- Limits how far a robot's steered wheel can turn, so that its cable is not torn.
- Sits on top of the steering shaft: 20 mm diameter, with a keyway 6 mm wide and 3.5 mm deep that is open at the top.
- Heights from the gear case's top face: the shaft's sleeve ends at 2 mm, and a retaining ring's groove starts at 8.4 mm.
- The fixed stop is an M6 cap screw in the case, 28 mm from the shaft's axis, with a head 10 mm across and 6 mm high.
- With the wheel straight, the keyway points 90° away from the screw: to one side on two corners of the robot, to the other side on the other two. One piece must serve all four.
- Steering is free over ±120° and must be blocked before ±130°.
- Steering torque at the stop: up to 38 N m.
- Case top: 72 mm square. Nothing may overhang it.
- 600 a year.

A flat plate does the whole job: an eye for the shaft, a tongue for the keyway and a lug for the screw. It is laser-cut from 6 mm S355 and zinc plated, and has 0.4 mm of play under the retaining ring.

The tongue decides the steel. At 38 N m it pushes with about 4.6 kN on 15 mm² of keyway wall, or about 310 MPa. S235 would yield there.

I put the stop at 125°, midway between the two limits. The screw's head takes asin(5/28) = 10.3° on each side, so the lug spans 89.4° in all. Its flanks are radial and its outer radius is 33 mm, inside the case's 36. It meets 4 mm of the head's height.

The lug stands at 90° to the tongue. Turned over, the disc suits the opposite hand, so no second version is needed.

The part in FreeCAD (millimetres):

```python
"""Stop disc. Its lug, toward -x, meets the stop screw's head after STEER_STOP degrees either way.
z = 0 is the middle of its thickness, 5 above the case's top face."""

import math
import FreeCAD as App
import Part
from FreeCAD import Vector

STEER_STOP = 125
REDUCER_BORE = 20
DISC_T = 6
DISC_R = 21
STOP_R = 28
STEER_KEY = (6, 6, 28, 3.5)
CAP_HEAD = {3: (5.5, 2.5), 4: (7, 3), 5: (8.5, 4), 6: (10, 5)}  # ISO 4762: head, key


def polar(radius, degrees):
    """A point on the disc's lower face."""
    a = math.radians(degrees)
    return Vector(radius * math.cos(a), radius * math.sin(a), -DISC_T / 2)


def prism(edges):
    """The closed profile, through the disc's thickness."""
    return Part.Face(Part.Wire(edges)).extrude(Vector(0, 0, DISC_T))


KEY_FLOOR = REDUCER_BORE / 2 - STEER_KEY[3]

half = 180 - STEER_STOP - math.degrees(math.asin(CAP_HEAD[6][0] / 2 / STOP_R))

# disc and lug
lug_r = STOP_R + 5
a, b = polar(DISC_R, 180 - half), polar(lug_r, 180 - half)
c, d = polar(lug_r, 180 + half), polar(DISC_R, 180 + half)
disc = prism([
    Part.LineSegment(a, b).toShape(),
    Part.Arc(b, polar(lug_r, 180), c).toShape(),
    Part.LineSegment(c, d).toShape(),
    Part.Arc(d, polar(DISC_R, 0), a).toShape(),
])

# bore with its key, all four corners rounded
eye_r = REDUCER_BORE / 2 + 0.15
key_x = (STEER_KEY[0] - 0.3) / 2
key_y = -KEY_FLOOR - 0.2
root_y = -math.sqrt(eye_r**2 - key_x**2)
z = -DISC_T / 2
a, b = Vector(key_x, root_y, z), Vector(-key_x, root_y, z)
c, d = Vector(-key_x, key_y, z), Vector(key_x, key_y, z)
eye = prism([
    Part.Arc(a, polar(eye_r, 90), b).toShape(),
    Part.LineSegment(b, c).toShape(),
    Part.LineSegment(c, d).toShape(),
    Part.LineSegment(d, a).toShape(),
])
corners = [e for e in eye.Edges if e.BoundBox.ZLength > DISC_T / 2]
eye = eye.makeFillet(0.3, corners)

result = disc.cut(eye)
Part.show(result)
```
